We need the long member that carries one guide rail of a robot's floor track, 600 a year. Take the track's middle line and the top of the sleepers as datum. Eight sleepers, 150 mm wide, lie under it at 620 mm pitch. The rail runs 430 mm from the middle line, on a steel pad 140 mm wide that is welded on top of your member, from 335 to 475 mm from the middle line, and milled afterwards. Cross tubes 100 mm high butt against its inner side, standing on the sleeper level. Posts for the sheet covers are welded to its outer side, which must lie at 480 mm. End plates close the track, with 4,440 mm between them. One guide block can press down with up to 16 kN anywhere along the rail, and the load moves. All that meets your member is welded to it but the end plates, which are screwed to the outermost cross tubes. The shop air holds oil mist.

The load is modest, but the rail must stay straight as the block passes between sleepers. A closed section suits that, and it also resists the twist from a rail that is not quite over its middle. I take cold-formed S235 tube, 120 × 120 × 8 mm, which welds readily to sleepers, pad, cross tubes and posts.

With all 16 kN midway between two sleepers, the moment is 16,000 × 620 / 4 = 2.5 kN m. The section modulus is about 116 cm³, so the stress is 21 MPa and the sag about 0.05 mm. The 120 mm height takes the 100 mm cross tubes on its side.

The tube is sawn square to 4,440 mm in one length and has no holes. The rail's threads go into the pad, which is milled once the bed is welded, so the tube needs no machining of its own.

CAD program (OpenSCAD, mm):

```openscad
// Track beam, drawn along Z about its own middle. In the track it lies level, its axis 420 from the middle line and 60 above the sleepers.

$fn = 96;

TRACK_LENGTH = 4440;
BEAM = 120;
WALL = 8;

eps = 0.01;

module rounded_rectangle(w, h, r) {
    offset(r) square([w - 2 * r, h - 2 * r], center = true);
}

// A cold-formed hollow section, EN 10219.
module tube_section(w, h, wall) {
    difference() {
        rounded_rectangle(w, h, 2 * wall);
        rounded_rectangle(w - 2 * wall, h - 2 * wall, wall);
    }
}

linear_extrude(height = TRACK_LENGTH, center = true)
    tube_section(BEAM, BEAM, WALL);
```
